This is the body of a curtain robot's drive wheel, 27.7 mm long and 27 mm across over a soft tread that must be at least 1 mm thick. Measured from the wheel's front end along its axis: a zinc hub with a 7.6 mm sleeve has a hexagon flange, 11 mm over its flats, at 0.85 to 2.25 mm. A standing gearbox, 20 mm across, fills the inside from 3.6 to 12.9. The outer ring of a 17 × 23 × 4 bearing sits at 23.7 to 27.7. Four magnets, 2.5 mm across and 3 mm long, lie on a 20.8 mm circle and stand 0.6 mm out of the front. The track presses with up to 39 N, and the hub drives with up to 0.4 N·m. 100,000 wheels a year.

Between the 23 mm bearing and the 27 mm running face lie 2 mm a side, so the drum takes 1 mm of it and the tread the rest. ABS is chosen because a soft TPE tread can bond to it.

The drum is moulded round the hub. Its front web and boss cover the hexagon by 0.85 mm on both faces, so the flats carry the torque and the hub can't slip out.

The wall is 1.9 mm along the gearbox, with at least 0.3 mm of air, and about 0.94 mm over the bearing, whose ring backs it. That seat is 23.04 mm across, a slip fit for glue, as a press fit would stretch so thin a wall.

The outside has 0.6 degrees of draft. The front web lies 0.9 mm back, so the tread can wrap it, and four 2 mm holes between the magnets key the tread against turning.

The part in build123d (millimetres):

```python
"""Drum, about the x axis. x runs from front to back, and the wheel's front end, from which the brief measures, is at x = -14.5."""

from math import radians, tan
from build123d import *

DRAFT = 0.6
WHEEL_FRONT = -14.5
WHEEL_BACK = 13.2
DRUM_D, DRUM_BORE, DRUM_WEB, DRUM_NOSE_D = 25, 21.1, (-13.6, -11.4), 15.6
MAGNET_D = 2.5
MAGNET_PROUD = 0.6
MAGNET_R = 10.4
MAGNETS, MAGNET_LENGTH = 4, 3
KEY_D, KEY_R, KEY_DEPTH = 2, 9.6, 1.3  # holes between the magnets, which key the tread to the drum
HUB_D, HUB_AF, HUB_TIP, HUB_FLANGE, HUB_BACK = 7.6, 11, -18.8, (-13.65, -12.25), -11.3
GLUE_PLAY = 0.02  # a side
BEARING, BEARING_X = (6, 10, 3), -18.9  # MR106ZZ, ahead of the wheel, on the hub's journal
REAR_BEARING = (17, 23, 4)  # 6703ZZ
BEARING_BACK, REAR_BEARING_X = BEARING_X + BEARING[2], WHEEL_BACK - REAR_BEARING[2]


def across(x):
    """The plane at x, facing the back; a sketch on it has y and z."""
    return Plane.YZ.offset(x)


def polygon(points, mode=Mode.ADD):
    """A polygon through the points, in the open sketch, whichever way round they run."""
    twice_area = sum(a[0] * b[1] - a[1] * b[0] for a, b in zip(points, points[1:] + points[:1]))
    Polygon(*(points if twice_area > 0 else points[::-1]), align=None, mode=mode)


def hub_core():
    """The hub before its bore: a journal, a shoulder that bears on the front bearing's inner ring only, and a sleeve with a hexagon flange that the drum is moulded round."""
    journal = BEARING[0] / 2 - 0.02
    with BuildPart() as core:
        with BuildSketch():
            polygon([(HUB_TIP, 0), (HUB_TIP, journal - 0.25), (HUB_TIP + 0.5, journal), (BEARING_BACK, journal), (BEARING_BACK, journal + 0.5),
                     (HUB_FLANGE[0], HUB_D / 2), (HUB_BACK, HUB_D / 2), (HUB_BACK, 0)])
        revolve(axis=Axis.X)
        with BuildSketch(across(HUB_FLANGE[0])) as flange:
            RegularPolygon(HUB_AF / 2, 6, major_radius=False)
            fillet(flange.vertices(), 0.5)
        extrude(amount=HUB_FLANGE[1] - HUB_FLANGE[0])
    return core.part


def drum_outside():
    """What of the drum the tread is moulded round."""
    front, nose = DRUM_WEB[0], DRUM_NOSE_D / 2
    with BuildPart() as body:
        with BuildSketch():
            lean = (WHEEL_BACK - front) * tan(radians(DRAFT))
            polygon([(WHEEL_FRONT, 0), (WHEEL_FRONT, nose - 0.1), (front, nose), (front, DRUM_D / 2 - lean), (WHEEL_BACK, DRUM_D / 2), (WHEEL_BACK, 0)])
        revolve(axis=Axis.X)
        with BuildSketch(across(front)):
            with PolarLocations(KEY_R, MAGNETS, 90 + 180 / MAGNETS):
                Circle(KEY_D / 2)
        extrude(amount=KEY_DEPTH, mode=Mode.SUBTRACT)
    return body.part


def magnet_holes():
    with BuildPart() as holes:
        with BuildSketch(across(WHEEL_FRONT)):
            with PolarLocations(MAGNET_R, MAGNETS, 90):
                Circle(MAGNET_D / 2 + 0.05)
        extrude(amount=MAGNET_LENGTH - MAGNET_PROUD)
    return holes.part


def drum_room():
    """The room for the gearbox, and the rear bearing's seat with its lead-in."""
    web, bore, seat = DRUM_WEB[1], DRUM_BORE / 2, REAR_BEARING[1] / 2 + GLUE_PLAY
    with BuildPart() as room:
        with BuildSketch():
            lean = (REAR_BEARING_X - web) * tan(radians(DRAFT))
            polygon([(web, 0), (web, bore - lean), (REAR_BEARING_X, bore), (REAR_BEARING_X, seat),
                     (WHEEL_BACK - 0.4, seat + 0.04), (WHEEL_BACK, seat + 0.22), (WHEEL_BACK, 0)])
        revolve(axis=Axis.X)
    return room.part


with BuildPart() as drum:
    add(drum_outside())
    add(drum_room(), mode=Mode.SUBTRACT)
    add(hub_core(), mode=Mode.SUBTRACT)
    add(magnet_holes(), mode=Mode.SUBTRACT)

result = drum.part
```
